When the rope of a pull starter turns its reel, two of these swing out and drive a cup on the engine; when the engine fires they must let go. The pivot is a 5.3 mm through hole, 8.5 mm long, in the reel's face, 17 mm from the reel's axis. The cup's wall runs from 32.2 to 33.7 mm radius and has windows 22 mm wide and 10 mm high, from 1.5 mm below the pivot's face to 8.5 mm above it. A 1.5 mm plate, 8 mm above that face, has a radial slot 4.2 mm wide that guides the pawl, its centre line running from 19.7 to 26.5 mm radius. The swing is 45° from square to the radius, and at its end a wall on the reel backs the pawl 9.5 to 14 mm from the pivot. One pawl may take the whole 250 N. Yearly need: 100,000.

Body, pivot and guide peg are all straight along one axis, so the pawl can be pressed and sintered in one piece. It is steel, hardened to 45 HRC for the tip's wear.

The pivot peg is 5 mm thick and 8 mm long. The body is 7 mm thick, which leaves 1.5 mm in the window above and below. The 4 mm guide peg stands 11 mm from the pivot; over the 45° swing it moves from 20.2 to 26.0 mm radius, within the slot.

The tip is 21.5 mm from the pivot. Folded, it stays within 29 mm radius and clears the cup; swung out, it reaches about 36 mm, right through the wall.

Past the reel's backing wall, 7.5 mm of pawl stands free. There 250 N gives 1.9 N·m on a section 7 x 7.4 mm, or about 29 MPa.

CAD program (FreeCAD, mm):

```python
"""Pawl. The origin is the pivot's centre in the reel's face, 17 mm from the reel's axis; x runs to the tip, z away from the reel."""

import FreeCAD as App
import Part
from FreeCAD import Vector

PAWL_PEG = 11


def upright_edges(shape, x):
    return [
        e for e in shape.Edges
        if e.BoundBox.ZLength > 1 and abs(e.CenterOfMass.x - x) < 0.1
    ]


points = [(-4.5, -4.5), (12, -4), (21.5, -2.5), (21.5, 2.5), (12, 4), (-4.5, 4.5)]
outline = Part.makePolygon([Vector(x, y, 0) for x, y in points + points[:1]])
body = Part.Face(outline).extrude(Vector(0, 0, 7))
body = body.makeFillet(10, upright_edges(body, 12))
body = body.makeFillet(1, upright_edges(body, 21.5))
body = body.makeFillet(4, upright_edges(body, -4.5))

pivot = Part.makeCylinder(5 / 2, 8, Vector(0, 0, -8))
peg = Part.makeCylinder(4 / 2, 3, Vector(PAWL_PEG, 0, 7))

result = body.fuse(pivot).fuse(peg)
Part.show(result)
```
